Four of these hold a motor's two end castings against the housing between them, so 16,000 are needed a year. Measured from the seat under the head, the bolt passes clearance holes of 4.5 mm or more and reaches an M4 x 0.7 thread in aluminium that runs from 159.5 to 168 mm. Each must keep a clamping force of 4 kN through shocks and warm-up. The head stands in a corner step with 5 mm from the bolt's axis to the nearest wall and 7.5 mm of depth, and is driven from straight behind. The air is dry and under a cover.

At 16,000 a year, and with a length of 168 mm, the bolt is worth heading and thread rolling rather than turning. 23MnB4, hardened to class 10.9, carries 4,000 / 8.78 = 456 MPa in the M4 thread, with room for the extra pull when the aluminium warms.

The shank is 3.55 mm, the size from which the thread is rolled. Its slimness also helps: over 154 mm it stretches 0.3 mm at 4 kN, so a few hundredths of settling in the joints cost little clamping force.

The thread is 14 mm long, 5.5 more than the aluminium engages. The head, 7 mm across and 4 high with a 3 mm hexagon socket, fits the corner step, where a spanner would not turn. A blackened finish is enough in dry air.

The part in OpenSCAD (millimetres):

```openscad
// Tie bolt. z = 0 is the underside of its head. The M4 thread is rolled, so it stands above the shank.

$fn = 96;
eps = 0.01;

// as ISO 4762 M4
tie_head_d = 7;
tie_head_h = 4;
tie_socket = 3;
tie_socket_depth = 2.2;

tie_l = 168;
tie_shank_d = 3.55;
tie_thread_d = 4;
tie_thread_l = 14;

head_chamfer = 0.4;
head_fillet = 0.2;

head = tie_head_d / 2;
shank = tie_shank_d / 2;
thread = tie_thread_d / 2;
run_out = tie_thread_l - tie_l;

// Half section through (r, z) points, for a revolve; the corner under the head is rounded.
module section() {
    polygon(concat(
        [[0, -tie_l], [thread, -tie_l], [thread, run_out], [shank, run_out]],
        [for (a = [180:-7.5:90])
            [shank + head_fillet + head_fillet * cos(a), -head_fillet + head_fillet * sin(a)]],
        [[head, 0], [head, tie_head_h - head_chamfer], [head - head_chamfer, tie_head_h], [0, tie_head_h]]
    ));
}

module bolt() {
    difference() {
        rotate_extrude() section();
        translate([0, 0, tie_head_h - tie_socket_depth])
            cylinder(r = tie_socket / 2 / cos(30), h = tie_socket_depth + eps, $fn = 6);
    }
}

bolt();
```
